- Holds an upright shock-absorber post on the steel deck of a drop tester.
- Datum: deck surface, on the post's axis.
- Post: round, 39.95 mm diameter, flat base 18 mm above the deck, M8 thread 20 mm deep up its axis. An M8×25 cap screw enters it from below.
- Deck: flat, with two M10 bolts at 54 mm either side of the axis.
- Load: 2.2 kN straight down the post at every hard stop.
- Room: 27.5 mm ahead of the axis, 27 mm behind, 67.5 mm to each side.
- Dry, indoors. Quantity: 60 a year.

The foot has to keep the post upright and pass 2.2 kN into the deck. I mill it from 6061-T6 as a plain block, 52 × 132 × 32 mm, which fits the room on all sides.

A 40 mm bore, 14 mm deep, takes the post with 0.05 mm nominal play and has a lead-in. Its floor lies at the required 18 mm. The post's base spreads the load to about 2 MPa, so aluminium is enough.

The M8 screw's head sinks 8.5 mm into the underside, so the foot sits flat on the deck. That leaves 9.5 mm under the head and puts 15.5 mm of screw into the post. Two 11 mm holes, 108 mm apart, take the deck bolts well clear of the bore.

CAD program (build123d, mm):

```python
"""Foot."""

from build123d import *

Z = Vector(0, 0, 1)
BOTH = (-1, 1)
CLEAR = {3: 3.4, 4: 4.5, 5: 5.5, 6: 6.6, 8: 9, 10: 11}
SINK = {4: 8, 5: 10, 6: 11, 8: 15, 10: 18}
LEAD_IN = 0.5
DECK_TOP = 90
FOOT, FOOT_TOP, FOOT_BOLT = (52, 132), 122, 54
FOOT_T, FOOT_SEAT = FOOT_TOP - DECK_TOP, 14
STOP_POST_D = 40
BEAM_SINK = 8.5
LOW = (Align.CENTER, Align.CENTER, Align.MIN)
CUT = Mode.SUBTRACT


def holes(mouths, way, d, depth):
    with Locations(*[Plane(p, z_dir=way) for p in mouths]):
        Cylinder(d / 2, depth, align=LOW, mode=CUT)


def counterbored(mouths, way, m, depth, sink):
    holes(mouths, way, CLEAR[m], depth)
    holes(mouths, way, SINK[m], sink)


def seats(mouths, way, d, depth):
    """Bores with a lead-in."""
    holes(mouths, way, d, depth)
    with Locations(*[Plane(p, z_dir=way) for p in mouths]):
        Cone(d / 2 + LEAD_IN, d / 2, LEAD_IN, align=LOW, mode=CUT)


with BuildPart() as foot:
    Box(*FOOT, FOOT_T, align=LOW)
    seats([Z * FOOT_T], -Z, STOP_POST_D, FOOT_SEAT)
    counterbored([(0, 0, 0)], Z, 8, FOOT_T, BEAM_SINK)
    holes([(0, s * FOOT_BOLT, 0) for s in BOTH], Z, CLEAR[10], FOOT_T)

result = foot.part
```
